The range sensor in a model car's nose drops into its housing from above, and this part closes the top. Take the middle of the housing's rear face as the datum. The housing is 30 mm wide and 12 mm long, with round ears, 7 mm wide, whose 2.2 mm tapping screws sit 18 mm to each side and 4 mm ahead. At each rear corner its top has a tab, flush with the side, that runs 2.5 mm further back and narrows from 6 mm to 4. The sensor board, 25 mm wide, ends just below the top, 7 to 8 mm ahead, and must not rise. Four wires of 1.1 mm leave side by side through a notch in the rear edge, 6 mm to the left as seen from the front, 5.4 mm wide and 0.8 mm deep; they must not be pulled off the sensor. A lip below guards 4.5 mm ahead of the front face, where the sensor's window needs cover from above. One a year.

This lid has three jobs: keep the sensor down, grip its wires and shelter its window. A flat plate does all three, so I print it in PETG with its underside on the bed, which gives a smooth clamping face without supports.

It is 2 mm thick and follows the housing's outline, ears included, with 2.4 mm holes for the two screws. Two small tabs run 2.5 mm past the rear face. An opening of 22 × 6.5 mm lies over the pocket. It is narrower than the 25 mm sensor, so the plate still covers the board's two ends and it can't climb out.

Behind the opening, a strip passes over the notch. The wires stand 0.3 mm above the notch's edge, so tightening the screws squeezes them by that much, and a tug stops there. At the front a peak, 10 mm wide and narrowing to 7, reaches 4 mm over the window. The lip below still leads it by 0.5 mm and meets a wall first.

The model, in CadQuery:

```python
"""Sensor cover. The middle of the housing's rear face is at x = 0, y = -39; the front is toward -y, and z = 0 is the cover's underside."""

import cadquery as cq

SIDES = (-1, 1)  # left (-x) and right, as seen from the front
M2_CLEAR = 2.4
NOSE_Y = -39
HOUSING_W = 30
HOUSING_L = 12
COVER_T = 2
EAR_X = 18
EAR_Y = -43
EAR_D = 7
TAB_X, TAB_L, PEAK_W, PEAK_TIP_W, PEAK_L = 9, 2.5, 10, 7, 4
SENSOR_L = 25


def both_sides(half):
    """A symmetric outline from its right half."""
    return half + [(-x, y) for x, y in reversed(half)]


def housing_plate():
    plate = (
        cq.Workplane("XY")
        .center(0, NOSE_Y - HOUSING_L / 2)
        .rect(HOUSING_W, HOUSING_L)
        .extrude(COVER_T)
        .edges("|Z")
        .fillet(1)
    )
    ears = cq.Workplane("XY").center(0, EAR_Y).slot2D(2 * EAR_X + EAR_D, EAR_D).extrude(COVER_T)
    plate = plate.union(ears)
    # A tab at each rear corner
    corners = [(TAB_X, EAR_Y), (HOUSING_W / 2, EAR_Y), (HOUSING_W / 2, NOSE_Y + TAB_L), (TAB_X + 2, NOSE_Y + TAB_L), (TAB_X, NOSE_Y)]
    for s in SIDES:
        tab = cq.Workplane("XY").polyline([(s * x, y) for x, y in corners]).close().extrude(COVER_T)
        plate = plate.union(tab)
    return plate


# peak over the sensor's window
peak = (
    cq.Workplane("XY")
    .center(0, NOSE_Y - HOUSING_L)
    .polyline(both_sides([(PEAK_TIP_W / 2, -PEAK_L), (PEAK_W / 2, 0)]))
    .close()
    .extrude(COVER_T)
)
window = cq.Workplane("XY").center(0, EAR_Y - 1).slot2D(SENSOR_L - 3, 6.5).extrude(COVER_T)
screw_holes = (
    cq.Workplane("XY")
    .pushPoints([(s * EAR_X, EAR_Y) for s in SIDES])
    .circle(M2_CLEAR / 2)
    .extrude(COVER_T)
)

result = housing_plate().union(peak).cut(window).cut(screw_holes)
```
